Design the rear end plate of a sealed servo motor: it carries the rear bearing and the encoder. Datum: the housing's end face on the axis, rearward positive.

- Housing: bore 161 mm, 6.5 mm deep, to be sealed; four M10 screws at (78.5, 45.5) and quarter turns; a 4 mm pin standing 2.5 mm proud at (25, 81.5) clocks the plate.
- Bearing: in a steel sleeve 68 mm across, from -14.5 to 3.5 mm. It brings 1170 N sideways and 175 N rearward. A 24 mm shaft passes through.
- Encoder: a 65 mm disc seated at 8.5 mm, M3 screws on a 20 mm radius at 45, 135 and 270°.
- Cover: seated at 6 mm with an O-ring, bore 76 mm, M4 screws on a 52 mm radius at 45, 135, 230 and 310°; its bay reaches 63 mm toward +y.

Winding resin fills the housing up to -7.5 mm outside a 47.5 mm radius. Stay within 180 mm square. IP67, 6,000 a year.

So many seats on one plate call for a die casting in A380, turned only where something fits. The housing spigot and the bore for the sleeve are turned in one chucking, so the bearing runs true to the housing.

The plate is 5 mm thick, thinned to a 3.5 mm web between hub and rim. Eight ribs, 3.4 mm wide, carry the bearing's side load out to the rim; they end at -5 mm, clear of the resin. Ears under the M10 screws are 8 mm thick.

The hub's wall is about 5 mm where it meets the plate. A 5 mm floor between sleeve and encoder seat takes the spring's push and gives the M3 screws their thread.

A 1.5 mm deep groove in the spigot squeezes a 2 mm cord by a quarter; a second groove follows the cover's outline round its bay. The pin enters a radial slot, so it sets the angle without fighting the spigot.

The model, in build123d:

```python
"""Rear bracket; its own z runs rearward from the housing's end face.
HOUSING_Z, BRACKET_Z and REAR_BEARING_Z count from the motor's front mounting face."""

import math
from build123d import *

DIE_STOCK = 0.5
DIE_BLEND = 0.8
HOUSING_Z, HOUSING_L = 20.5, 120
BRACKET_Z = HOUSING_Z + HOUSING_L
SHELL_R = 86
FIN_TIP = 89
FIN_PLACES = (0, 6.5, 13.5, 21, 28.5, 36.5, 44.5)
SIDE_HALF = 54
BOSS_FROM = FIN_PLACES[5]
TIE_AT = (78.5, 45.5)
TIE_CLEAR = 11
REGISTER_R, REGISTER_L = 80.5, 6  # the bracket centres in the housing
SNUG = 0.005
PIN_D = 4
PIN_OUT = 2.5
PIN_AT = (25, 81.5)
LEAD_IN = 0.5
SEAL_DEPTH = 1.5
SEAL_WIDTH = 2.65
SEAL_FROM = 1.7
REAR_BEARING, REAR_BEARING_Z = (30, 62, 16), 126  # 6206
NECK_R = 12
SLEEVE_R = 34
WAVE_GAP = 2
PLATE_T, PLATE_RELIEF, PAD_T = 5, 0.6, 8
WEB_T = 3.5
PAD, PAD_CORNER = (21, 21.5), 4  # the ears under the tie screws
PLATE_BLEND, PAD_BLEND = 0.8, 2
HUB_R, RIM_R = 39, 76
HUB_END = REAR_BEARING_Z - BRACKET_Z
SLEEVE_L = REAR_BEARING[2] + WAVE_GAP
COVER_SEAT, ENCODER_SEAT = 6, 8.5
COVER_REGISTER_R, COVER_REGISTER_L, COVER_PLAY = 38, 4.5, 0.15
COVER_GROOVE_W = 2
COVER_GROOVE_DEPTH = 1.15
COVER_FOOT_R = 45
COVER_SCREW_R = 52
LUG_R = 5.5
COVER_ANGLES = (45, 135, 230, 310)  # uneven, so that the cover fits one way
BLOCK_W, BLOCK_Y = 41.5, 63
BLOCK_ROOM = (37, 59)  # width and height at the seat
BASE_R = 32.5
BASE_SCREW_R = 20
BASE_ANGLES = (45, 135, 270)  # uneven, so that the base fits one way
PITCH = {3: 0.5, 4: 0.7, 10: 1.5}
THREAD = dict(pedestal=6.3, earth=6.4, keeper=12, cover=9, post=7.5, stub=12)  # tapped depths


def polar(radius, angle):
    return radius * math.cos(math.radians(angle)), radius * math.sin(math.radians(angle))


def lean(height, angle):
    return height * math.tan(math.radians(angle))


TIES = [polar(math.hypot(*TIE_AT), math.degrees(math.atan2(TIE_AT[1], TIE_AT[0])) + 90 * k) for k in range(4)]
COVER_SCREWS = [polar(COVER_SCREW_R, angle) for angle in COVER_ANGLES]
BASE_SCREWS = [polar(BASE_SCREW_R, angle) for angle in BASE_ANGLES]
QUARTERS = [Rot(0, 0, 90 * k) for k in range(4)]


def half_section(*points):
    """A closed outline of (radius, z), ready to revolve about z; a third number rounds that corner."""
    with BuildSketch(Plane.XZ) as section:
        with BuildLine():
            Polyline(*[point[:2] for point in points], close=True)
        make_face()
        for radius, z, blend in (point for point in points if len(point) == 3):
            fillet(section.vertices().sort_by_distance((radius, z))[0], blend)
    return section.sketch


def tapped_hole(d, depth):
    """A blind tapped hole, from z = 0 down: the thread, and the core hole beyond it."""
    core, deep = (d - PITCH[d]) / 2, depth + 2 * PITCH[d]
    with BuildPart() as hole:
        revolve(half_section((0, 0), (d / 2, 0), (d / 2, -depth), (core, -depth), (core, -deep), (0, -deep - lean(core, 20))), Axis.Z)
    return hole.part


def seal_groove(radius, z):
    """The O-ring groove in a spigot, from z upward."""
    return half_section((radius - SEAL_DEPTH, z), (radius + 1, z), (radius + 1, z + SEAL_WIDTH), (radius - SEAL_DEPTH, z + SEAL_WIDTH))


def body_outline(reach, seat=False):
    """The outline round the housing's fins; as a seat, only its shell and four screw bosses."""
    start = BOSS_FROM - 4 if seat else -SIDE_HALF
    with BuildSketch() as outline:
        Circle(SHELL_R - 0.5 * seat)
        with Locations(*QUARTERS), Locations((reach, SIDE_HALF - 0.3 * seat)):
            Rectangle(40, SIDE_HALF - start, align=Align.MAX)
        fillet(outline.vertices(), 1.5)
    return outline.sketch


SLEEVE_FLOOR = HUB_END + SLEEVE_L
COVER_SPIGOT_END = COVER_SEAT + COVER_REGISTER_L
BRACKET_FRONT = [(REGISTER_R - SNUG - LEAD_IN, -REGISTER_L), (REGISTER_R - SNUG, LEAD_IN - REGISTER_L), (REGISTER_R - SNUG, 0), (108, 0)]
BRACKET_BORE = [(SLEEVE_R + LEAD_IN, HUB_END), (SLEEVE_R, HUB_END + LEAD_IN), (SLEEVE_R, SLEEVE_FLOOR), (NECK_R + 0.5, SLEEVE_FLOOR), (NECK_R + 0.5, ENCODER_SEAT)]
BRACKET_RECESS = [(BASE_R + LEAD_IN, COVER_SPIGOT_END), (BASE_R, COVER_SPIGOT_END - LEAD_IN), (BASE_R, ENCODER_SEAT), (NECK_R, ENCODER_SEAT)]
COVER_SPIGOT_R = COVER_REGISTER_R - COVER_PLAY
BRACKET_BACK = [(COVER_SPIGOT_R - LEAD_IN, COVER_SPIGOT_END), (COVER_SPIGOT_R, COVER_SPIGOT_END - LEAD_IN), (COVER_SPIGOT_R, COVER_SEAT), (70, COVER_SEAT)]


def cover_foot(grow=0, top=BLOCK_Y):
    """The outline on which the encoder cover stands: a ring, four lugs and the block."""
    with BuildSketch() as foot:
        Circle(COVER_FOOT_R + grow)
        with Locations(*[Rot(0, 0, angle) * Pos(COVER_SCREW_R - 5, 0) for angle in COVER_ANGLES]):
            SlotCenterToCenter(10, 2 * (LUG_R + grow))
        Rectangle(BLOCK_W + 2 * grow + 1.5, top + grow, align=(Align.CENTER, Align.MIN))
        fillet([v for v in foot.vertices() if math.hypot(v.X, v.Y) < COVER_FOOT_R + grow + 0.01], 2)
    return foot.sketch


def cover_seal_line(grow=0):
    """The line of the cover's O-ring: along the middle of its foot, and round the cover's bay."""
    radius, land = (COVER_REGISTER_R + COVER_FOOT_R) / 2 + grow, (BLOCK_W - BLOCK_ROOM[0]) / 2 - 1 + grow
    with BuildSketch() as line:
        Circle(radius)
        RectangleRounded(BLOCK_ROOM[0] + 2 * land, BLOCK_ROOM[1] + land + 0.5, 3 + grow, align=(Align.CENTER, Align.MIN))
        fillet([v for v in line.vertices() if abs(math.hypot(v.X, v.Y) - radius) < 0.01 and v.Y > 1], 3.5 - grow)
    return line.sketch


def bracket_casting():
    stock = DIE_STOCK
    with BuildPart() as casting:
        extrude(Pos(0, 0, PLATE_RELIEF) * body_outline(FIN_TIP), PLATE_T - PLATE_RELIEF, taper=3)
        fillet(casting.edges().group_by(Axis.Z)[-1], PLATE_BLEND)
        extrude(Pos(0, 0, PLATE_RELIEF) * body_outline(FIN_TIP - 0.2, seat=True), PLATE_RELIEF + stock, dir=(0, 0, -1), taper=3)
        with BuildSketch(Plane.XY.offset(PLATE_RELIEF)) as ears, Locations(*QUARTERS), Locations((FIN_TIP + 0.1, BOSS_FROM - 1)):
            RectangleRounded(*PAD, PAD_CORNER, align=(Align.MAX, Align.MIN))
        extrude(amount=PAD_T - PLATE_RELIEF, taper=3)
        fillet(casting.edges().group_by(Axis.Z)[-1], PLATE_BLEND)
        with BuildPart(mode=Mode.PRIVATE) as blend:
            with BuildSketch(Plane.XY.offset(PLATE_T - PLATE_BLEND)), Locations((FIN_TIP - 0.4, BOSS_FROM - 1 - PAD_BLEND)):
                RectangleRounded(PAD[0] + PAD_BLEND - 0.5, PAD[1] - 2, PAD_CORNER + 0.5, align=(Align.MAX, Align.MIN))
            extrude(amount=PAD_BLEND + PLATE_BLEND, taper=45)
        with Locations(*QUARTERS):
            add(blend.part)
        extrude(ears.sketch, PLATE_RELIEF + stock, dir=(0, 0, -1), taper=3)
        extrude(Pos(0, 0, PLATE_T) * cover_foot(0.5), COVER_SEAT + stock - PLATE_T, taper=5)
        # Spigot, bearing hub and the cover's spigot
        revolve(half_section((REGISTER_R + stock + 0.3, 0), (REGISTER_R + stock, -REGISTER_L - stock), (0, -REGISTER_L - stock), (0, 0)), Axis.Z)
        revolve(half_section((0, HUB_END - stock), (HUB_R - 0.6, HUB_END - stock), (HUB_R, PLATE_T), (COVER_REGISTER_R + stock + 0.3, PLATE_T),
                             (COVER_REGISTER_R + stock, COVER_SPIGOT_END + stock), (0, COVER_SPIGOT_END + stock)), Axis.Z)
        revolve(half_section((RIM_R + 0.6, HUB_END - stock), (RIM_R - 0.4, PLATE_T - WEB_T, 2), (HUB_R - 0.1, PLATE_T - WEB_T, 2), (HUB_R - 0.8, HUB_END - stock)), Axis.Z, mode=Mode.SUBTRACT)
        # Ribs, and bosses for the cover's screws
        with BuildSketch(Plane.XY.offset(PLATE_T - 3)), Locations(*[Rot(0, 0, angle) * Pos((HUB_R + RIM_R) / 2, 0) for angle in (0, 90, 180, 270, *COVER_ANGLES)]):
            Rectangle(RIM_R - HUB_R + 4, 3.4)
        extrude(amount=-7, taper=4)
        with Locations(*COVER_SCREWS), Locations((0, 0, -2.25)):
            Cone(3.7, 4.2, 8.5)
        # The slot for the housing's pin
        with BuildSketch(Plane.XY.offset(PIN_OUT + 0.5)), Locations(PIN_AT):
            SlotOverall(PIN_D + 1.6, PIN_D + 0.3, rotation=math.degrees(math.atan2(PIN_AT[1], PIN_AT[0])))
        extrude(amount=-(PIN_OUT + 1 + stock), taper=-4, mode=Mode.SUBTRACT)
        revolve(half_section((0, HUB_END - stock), (SLEEVE_R - stock + 0.2, HUB_END - stock), (SLEEVE_R - stock - 0.6, SLEEVE_FLOOR - stock, DIE_BLEND), (NECK_R - 0.6, SLEEVE_FLOOR - stock),
                             (NECK_R, ENCODER_SEAT + stock), (BASE_R - stock - 0.3, ENCODER_SEAT + stock, DIE_BLEND), (BASE_R - stock, COVER_SPIGOT_END + stock),
                             (0, COVER_SPIGOT_END + stock)), Axis.Z, mode=Mode.SUBTRACT)
        with BuildPart(mode=Mode.PRIVATE) as hole:
            revolve(half_section((0, -stock), (TIE_CLEAR / 2 - 0.5, -stock), (TIE_CLEAR / 2 - 0.7, PLATE_RELIEF), (TIE_CLEAR / 2 - 0.2, PAD_T), (0, PAD_T)), Axis.Z)
        with Locations(*TIES):
            add(hole.part, mode=Mode.SUBTRACT)
    return casting.part


with BuildPart() as bracket:
    add(bracket_casting())
    revolve(half_section((0, -20), (108, -20), *reversed(BRACKET_FRONT), (RIM_R - 2, -REGISTER_L), (RIM_R - 2, HUB_END), *BRACKET_BORE,
                         *reversed(BRACKET_RECESS[:-1]), *BRACKET_BACK, (70, 20), (0, 20)), Axis.Z, mode=Mode.SUBTRACT)
    revolve(seal_groove(REGISTER_R, -SEAL_FROM - SEAL_WIDTH), Axis.Z, mode=Mode.SUBTRACT)
    with BuildSketch(Plane.XY.offset(COVER_SEAT)):
        add(cover_seal_line(COVER_GROOVE_W / 2))
        add(cover_seal_line(-COVER_GROOVE_W / 2), mode=Mode.SUBTRACT)
    extrude(amount=-COVER_GROOVE_DEPTH, mode=Mode.SUBTRACT)
    with Locations(*TIES):
        Hole(TIE_CLEAR / 2)
    with Locations(*COVER_SCREWS), Locations((0, 0, COVER_SEAT)):
        add(tapped_hole(4, THREAD["cover"]), mode=Mode.SUBTRACT)
    with Locations(*BASE_SCREWS):
        Hole(1.5)

result = bracket.part
```
